- Job: keep the copper of one coil side off the steel of a motor's stator slot, for the motor's whole life.
- Slot, measured from the motor's axis: 6.85 mm wide at radius 49, widening evenly to 10.1 mm at radius 61.3, then a round bottom of radius 5.09 centred at radius 62. Area 152 mm².
- The core is 110 mm long with square stamped edges. The wires bend outward soon after they leave it.
- A closing channel slides in at the narrow end and needs 4 mm of flank to lap on each side.
- The copper takes 60 mm² and is pulled in from the narrow end, so leave it all the room you can.
- 230 V to earth, class F (155 C), varnished afterwards.
- 480,000 a year.

The liner has to stand 155 C and wires dragged along it, and still be thin. Aramid paper of 0.3 mm does that. It takes about 13 mm² of the slot, under a tenth.

It is a plain rectangle cut on a steel-rule die and formed hot round the slot's bottom. Bottom and flanks are one piece, so there is no seam where the copper presses outward. The narrow end stays open for the wires. Both legs run right up to radius 49, which gives the closing channel its 4 mm of lap.

The length is 118 mm, so 4 mm stands out at each end of the core. Without these cuffs the wires would bend straight over the stamped edge.

The part in FreeCAD (millimetres):

```python
"""Slot liner."""

from math import cos, radians, sin
import FreeCAD as App
import Part
from FreeCAD import Vector

STATOR_BORE_R = 48
CORE_L = 110
SLOTS = 24
TOOTH_W = 6
SLOT_R = 62
TOOTH_TIP = 1
FILM_T = 0.3
CUFF = 4
SLOT_TOP = STATOR_BORE_R + TOOTH_TIP
FLANK = radians(180 / SLOTS)
SLOT_ROUND = SLOT_R * sin(FLANK) - TOOTH_W / 2
LINER_L = CORE_L + 2 * CUFF


def slot(inset, top):
    """A stator slot between parallel teeth, drawn in by inset, from radius top to its round bottom."""
    radius = SLOT_ROUND - inset
    half = (top * sin(FLANK) - TOOTH_W / 2 - inset) / cos(FLANK)
    x, y = SLOT_R - radius * sin(FLANK), radius * cos(FLANK)
    sides = Part.makePolygon([Vector(x, y, 0), Vector(top, half, 0), Vector(top, -half, 0), Vector(x, -y, 0)])
    bottom = Part.Arc(Vector(x, -y, 0), Vector(SLOT_R + radius, 0, 0), Vector(x, y, 0)).toShape()
    return Part.Face(Part.Wire(sides.Edges + [bottom]))


outer = slot(0, SLOT_TOP).extrude(Vector(0, 0, LINER_L))
inner = slot(FILM_T, STATOR_BORE_R).extrude(Vector(0, 0, LINER_L))
liner = outer.cut(inner).translated(Vector(0, 0, -LINER_L / 2))

result = liner
Part.show(result)
```
